- Middle section of a small servo's case: motor below, gears above. 30,000 a year, indoors.
- Datum: output axis, z upward. Covers meet it at z 0 and −17, footprint 40.8 × 20.1 mm, x −30.6 to 10.2. Four 2 mm screws pass at x 7.7 and −28.1, y ±7.5.
- Motor Ø17 × 20: axis x −20.02, face z −3.35, nose Ø6 × 1. Its Ø3.84 pinion ends at z 2.
- Pins Ø1.5: x −10.57, in a Ø3 bush from z −2.5 to 0.2; x −19.32, foot z 3.5, gear resting at 5.25.
- A Ø16.3 gear on the first pin, z 0.2 to 1, enters sideways.
- A bell gear, Ø8.6 inside, turns round the second pin from z 1.55.
- Output bearing, bore 5 × 2.5, foot z 1.55: up to about 175 N sideways. A 3 mm sensor shaft passes through.
- Sensor: face z −2.4, nose Ø6 × 1 on the output axis. Its 1.7 × 5 tapping screws: x −1.5, y ±6.9, seat z −6.1.
- Board 17.3 wide, upper face z −14.
- Lead grommet's neck, 5.6 wide: pressed down to z −18.3 at x 10.2.

Everything locates from one 1.2 mm deck, so a single moulding sets the foot of every gear axis. Glass-filled nylon is stiff enough for that at a 1.2 mm wall.

- The second pin stands almost over the motor's pinion. A hood, 4.8 mm inside and 6.6 outside, covers the pinion and carries the pin on a boss, all inside the bell gear.
- The bearing sits on a hollow post, 5.06 mm across for a press fit, with a shoulder under the ring and a braced foot.
- Hood and post are both cut away on the side that faces the first pin, so the large gear slides under them.
- Both are open below, where the mould's core reaches through the deck.
- A curved cross wall closes a 17.2 mm pocket round the motor, with room for glue.
- A 1 mm lip centres the top cover. It is open where the gear enters.
- A tongue at the mouth presses on the grommet.
- Outer walls have 0.5° of draft.

The part in CadQuery (millimetres):

```python
"""Middle case."""

import math
import cadquery as cq

LENGTH, WIDTH, CORNER_R = 40.8, 20.1, 1.5
TOP_H = 12.5
MIDDLE_H = 17
LEAD_END = 10.2
FAR_END = LEAD_END - LENGTH
MOUTH = -MIDDLE_H
SEAM_CHAMFER = 0.1
DRAFT = 0.5
DECK_INSET = (MIDDLE_H - SEAM_CHAMFER) * math.tan(math.radians(DRAFT))
WALL = 1.2
RIB = 1.0
SKIN = 0.85
INNER_R, FLOOR_R, LIP_H = 0.6, 0.35, 1.0
PLAY, LEAD_IN, CHAMFER, EDGE = 0.05, 0.3, 0.2, 0.1
ROOM = 0.2  # wherever the scatter of two mouldings adds up
SCREW_EDGE, SCREW_Y = 2.5, 7.5
SCREW_X = (LEAD_END - SCREW_EDGE, FAR_END + SCREW_EDGE)
SCREWS = [(x, side * SCREW_Y) for x in SCREW_X for side in (1, -1)]
CLEAR_D, BOSS_D, MIDDLE_BOSS_D = 2.5, 4.2, 4.5  # at the wide ends of their draft
PILOT_BOSS_D = 3.5
TIP_ROOM = 0.6
BACKLASH, STEEL_BACKLASH, BRASS_BACKLASH, PRESSURE_ANGLE = 0.04, 0.02, 0.03, 20
STAGES = [(0.3, (10, 0.4, 0), (53, -0.4, BACKLASH), 0.8), (0.3, (10, 0.4, 0), (48, -0.23, BACKLASH), 1.1),
          (0.4, (10, 0.4, STEEL_BACKLASH), (33, 0, BRASS_BACKLASH), 2.2), (0.5, (10, 0.4, STEEL_BACKLASH), (31, 0.3, BRASS_BACKLASH), 4.2)]
WHEEL = [dict(module=m, teeth=z, shift=x, backlash=b, pressure_angle=PRESSURE_ANGLE) for m, _, (z, x, b), _ in STAGES]
FACE = [stage[3] for stage in STAGES]
CENTRES = [9.45, 8.75, 10.57]  # of the shifted teeth: stage 1, stages 2 and 3, stage 4
CENTRE_X = -CENTRES[2]
SECOND_X = CENTRE_X - CENTRES[1]
MOTOR_X = CENTRE_X - CENTRES[0]
PAD_H, END_PLAY, GEAR_GAPS, TIP_GAP = 0.2, 0.15, (0.55, 0.45, 0.4), 0.3
CENTRE_PIN_L = 14
SECOND_PIN_L = 8
PIN_BUSH_D = 3  # knurled brass bushes are moulded in, and spread the pins' load in the nylon
SECOND_SOCKET = 1.52  # the second pin's foot carries only 30 N, or 11 MPa, and stands in the nylon
PIN_BOSS_D = PIN_BUSH_D + 2 * RIB
BELL_DEPTH = 3.7
WHEEL_1_Z = PAD_H
WHEEL_2_Z = WHEEL_1_Z + FACE[0] + GEAR_GAPS[0]
PINION_2_Z = WHEEL_2_Z + BELL_DEPTH
SOCKET_TOP = TOP_H - SKIN
PIN_TOP = SOCKET_TOP - END_PLAY
CENTRE_PIN_Z, SECOND_PIN_Z = PIN_TOP - CENTRE_PIN_L, PIN_TOP - SECOND_PIN_L
SECOND_BOSS_D = 3.3
LOWER_BEARING = (5, 9, 2.5)
BEARING_PRESS = 0.06  # the standing rings go home against shoulders, in moulded seats that scatter by 0.05
OUTPUT_Z = WHEEL_2_Z
MOTOR_HOOD = (4.8, 6.6, 2.3, 3.3, 1.0)  # bore, outside, ceiling, top, where the cut begins
POST_FOOT_D, POST_FOOT_H, POST_CUT = 9, OUTPUT_Z - TIP_GAP, -2.15
POST_BRACE = (2, 16.6)  # ties the post's foot to both sides
POST_SHOULDER_D, POST_BORE, POST_WINDOW = 6, 3.4, 1.25
POST_TOP = OUTPUT_Z + LOWER_BEARING[2] - EDGE
MOTOR_D = 17
MOTOR_NOSE_D = 6
MOTOR_Z = CENTRE_PIN_Z - SKIN
CRADLE_X = (2.9, 4.9)  # where the cross wall runs into the sides, from the motor's axis
CROSS_WALL_END = -15.3
POT_H = 4.5
POT_BUSH_D = 6
POT_BUSH_H = 1
POT_EAR_Y = 6.9
POT_EAR_T = 0.8
POT_SCREW_L = 5
POT_PILOT_D = 1.4
POT_EAR_X = -1.5  # off centre, so that the body fits one way only
POT_EARS = [(POT_EAR_X, POT_EAR_Y), (POT_EAR_X, -POT_EAR_Y)]
POT_Z = -WALL - ROOM - POT_BUSH_H
POT_EAR_Z = POT_Z - POT_H + POT_EAR_T
BOARD_T = 1
BOARD_Z = -15
LEDGE_X, LEDGE_Y = (-7.5, 3.6), 7.7
GROMMET_Z = MOUTH - 2.4
GROMMET_NECK = (5.6, 2.8)
NECK_SQUEEZE = 0.3


def tip_d(gear):
    return gear["module"] * (gear["teeth"] + 2 + 2 * gear["shift"])


def turned(points):
    """A turned piece, from (diameter, height) points."""
    return cq.Workplane("XZ").polyline([(d / 2, z) for d, z in points]).close().revolve(360, (0, 0), (0, 1))


def outline(inset=0.0, r=None):
    """The case seen along the output, inset from its widest size."""
    return (
        cq.Sketch()
        .push([(LEAD_END - LENGTH / 2, 0)])
        .rect(LENGTH - 2 * inset, WIDTH - 2 * inset)
        .reset()
        .vertices()
        .fillet(r or CORNER_R - inset)
        .reset()
    )


def drafted(sketch, root, end, angle=DRAFT):
    """A sketch drawn out from height root to height end, up or down, narrowing by its draft."""
    return cq.Workplane("XY", origin=(0, 0, root)).placeSketch(sketch).extrude(end - root, taper=angle)


def peg(d, root, end, angle=DRAFT):
    """A round boss or core pin, d across at its root."""
    tip = d - 2 * abs(end - root) * math.tan(math.radians(angle))
    return turned([(0, root), (d, root), (tip, end), (0, end)])


def socket(d, mouth, end, lead=LEAD_IN):
    """A straight hole with a lead-in at its mouth."""
    return turned([(0, mouth), (d + 2 * lead, mouth), (d, mouth + math.copysign(lead, end - mouth)), (d, end), (0, end)])


def tied_boss(x, y, d, reach, root, end):
    """A boss that runs into the nearest side wall."""
    return (
        cq.Workplane("XY", origin=(x, y + math.copysign(reach / 2, y), root))
        .slot2D(reach + d, d, 90)
        .extrude(end - root, taper=DRAFT)
    )


def blocks(places, w, h):
    return cq.Sketch().push(places).rect(w, h).reset()


def hood_core():
    """The room under the motor's hood: it is moulded through the deck."""
    return peg(MOTOR_HOOD[0], -WALL, MOTOR_HOOD[2])


def post_core():
    """The room under the post's overhang: it is moulded through the deck, with the bore."""
    return (
        cq.Workplane("XY", origin=(-POST_WINDOW / 2, 0, -WALL))
        .slot2D(POST_WINDOW + POST_BORE, POST_BORE)
        .extrude(OUTPUT_Z + WALL, taper=DRAFT)
    )


pocket_r, post = (MOTOR_D + ROOM) / 2, LOWER_BEARING[0] + BEARING_PRESS
room = drafted(outline(WALL, INNER_R), MOUTH, -WALL).faces(">Z").edges().fillet(FLOOR_R)
for x, y in SCREWS:
    room = room.cut(peg(MIDDLE_BOSS_D, -WALL, MOUTH).translate((x, y, 0)))
# Motor pocket: a curved cross wall, a rib at the far end and a seat for the motor's face
cross_wall = (
    peg(2 * (pocket_r + WALL), -WALL, CROSS_WALL_END)
    .union(drafted(blocks([(0, 0)], 2 * CRADLE_X[1], WIDTH), -WALL, CROSS_WALL_END))
    .cut(peg(2 * pocket_r, -WALL, CROSS_WALL_END, -DRAFT))
    .intersect(drafted(blocks([(CRADLE_X[0] + LENGTH / 2, 0)], LENGTH, LENGTH), -WALL, CROSS_WALL_END))
)
room = (
    room.cut(cross_wall.translate((MOTOR_X, 0, 0)))
    .cut(drafted(blocks([(MOTOR_X - pocket_r - RIB, 0)], 2 * RIB, WALL), -WALL, CROSS_WALL_END))
    .cut(peg(MOTOR_NOSE_D + 2 * RIB, -WALL, MOTOR_Z).translate((MOTOR_X, 0, 0)))
    .cut(peg(PIN_BOSS_D, -WALL, MOTOR_Z).translate((CENTRE_X, 0, 0)))
)
# Seat and bosses for the potentiometer, and ledges for the board
room = room.cut(peg(POT_BUSH_D + 2 * RIB, -WALL, POT_Z + ROOM))
for x, y in POT_EARS:
    room = room.cut(tied_boss(x, y, PILOT_BOSS_D, SCREW_EDGE, -WALL, POT_EAR_Z))
ledges = [(x, side * (LEDGE_Y + RIB)) for x in LEDGE_X for side in (1, -1)]
room = room.cut(drafted(blocks(ledges, WALL, 2 * WALL), -WALL, BOARD_Z + BOARD_T))

# The lip centres the top cover; it is open beside wheel 1, which slides in there
opening = (
    cq.Workplane("XY")
    .placeSketch(outline(DECK_INSET + WALL + ROOM / 2 + SKIN, INNER_R))
    .extrude(LIP_H)
    .cut(cq.Workplane("XY").pushPoints(SCREWS).circle(BOSS_D / 2 + SKIN).extrude(LIP_H))
    .union(cq.Workplane("XY").pushPoints(SCREWS).circle(BOSS_D / 2).extrude(LIP_H))
    .union(cq.Workplane("XY").center(CENTRE_X, 0).rect(tip_d(WHEEL[0]) + 2 * LEAD_IN, WIDTH).extrude(LIP_H))
    .cut(cq.Workplane("XY").rect(RIB, WIDTH).extrude(LIP_H))
)
lip = (
    cq.Workplane("XY")
    .placeSketch(outline(DECK_INSET + WALL + ROOM / 2, INNER_R))
    .extrude(LIP_H)
    .faces(">Z")
    .edges()
    .chamfer(LEAD_IN)
    .cut(opening)
)

case = (
    drafted(outline(), MOUTH + SEAM_CHAMFER, 0)
    .union(drafted(outline(), MOUTH + SEAM_CHAMFER, MOUTH, 45))
    .faces(">Z")
    .edges()
    .chamfer(SEAM_CHAMFER)
    .cut(room)
    .union(lip)
)
# The hood over the motor pinion carries the second pin
hood = peg(MOTOR_HOOD[1], 0, MOTOR_HOOD[3]).intersect(
    drafted(blocks([(MOTOR_HOOD[4] - WIDTH / 2, 0)], WIDTH, WIDTH), 0, MOTOR_HOOD[3])
)
case = case.union(hood.translate((MOTOR_X, 0, 0)))
case = case.union(peg(SECOND_BOSS_D, MOTOR_HOOD[2], PINION_2_Z).translate((SECOND_X, 0, 0)))
# The lower bearing's post stands on a braced foot and a shoulder, round the potentiometer's shaft
steps = (
    peg(POST_FOOT_D, 0, POST_FOOT_H)
    .union(drafted(blocks([(0, 0)], *POST_BRACE), 0, POST_FOOT_H))
    .union(peg(POST_SHOULDER_D, 0, OUTPUT_Z))
    .intersect(drafted(blocks([(POST_CUT + WIDTH / 2, 0)], WIDTH, WIDTH), 0, OUTPUT_Z))
)
case = (
    case.union(steps)
    .union(turned([(0, OUTPUT_Z), (post, OUTPUT_Z), (post, POST_TOP - LEAD_IN), (post - LEAD_IN, POST_TOP), (0, POST_TOP)]))
    .cut(post_core())
    .cut(peg(POST_BORE - EDGE, OUTPUT_Z, POST_TOP))
    .cut(socket(POT_BUSH_D + PLAY, POT_Z + ROOM, -WALL, EDGE))
    .cut(hood_core().translate((MOTOR_X, 0, 0)))
    .cut(socket(MOTOR_NOSE_D + PLAY, MOTOR_Z, -WALL, CHAMFER).translate((MOTOR_X, 0, 0)))
)
# Pin sockets
case = (
    case.union(peg(PIN_BOSS_D, 0, PAD_H).translate((CENTRE_X, 0, 0)))
    .cut(peg(PIN_BUSH_D, PAD_H, CENTRE_PIN_Z, 0).translate((CENTRE_X, 0, 0)))
    .cut(socket(SECOND_SOCKET, PINION_2_Z, SECOND_PIN_Z, CHAMFER).translate((SECOND_X, 0, 0)))
)
for x, y in SCREWS:
    case = case.cut(peg(CLEAR_D, MOUTH, 0).translate((x, y, 0)))
for x, y in POT_EARS:
    case = case.cut(peg(POT_PILOT_D, POT_EAR_Z, POT_EAR_Z - POT_EAR_T + POT_SCREW_L + TIP_ROOM).translate((x, y, 0)))
# The tongue closes the grommet's notch, and pinches its neck
tongue = (
    cq.Workplane("XY", origin=(LEAD_END - WALL + (WALL - SEAM_CHAMFER) / 2, 0, MOUTH))
    .rect(WALL - SEAM_CHAMFER, GROMMET_NECK[0] - ROOM)
    .extrude(GROMMET_Z + GROMMET_NECK[1] / 2 - NECK_SQUEEZE - MOUTH)
)

result = case.union(tongue)
```
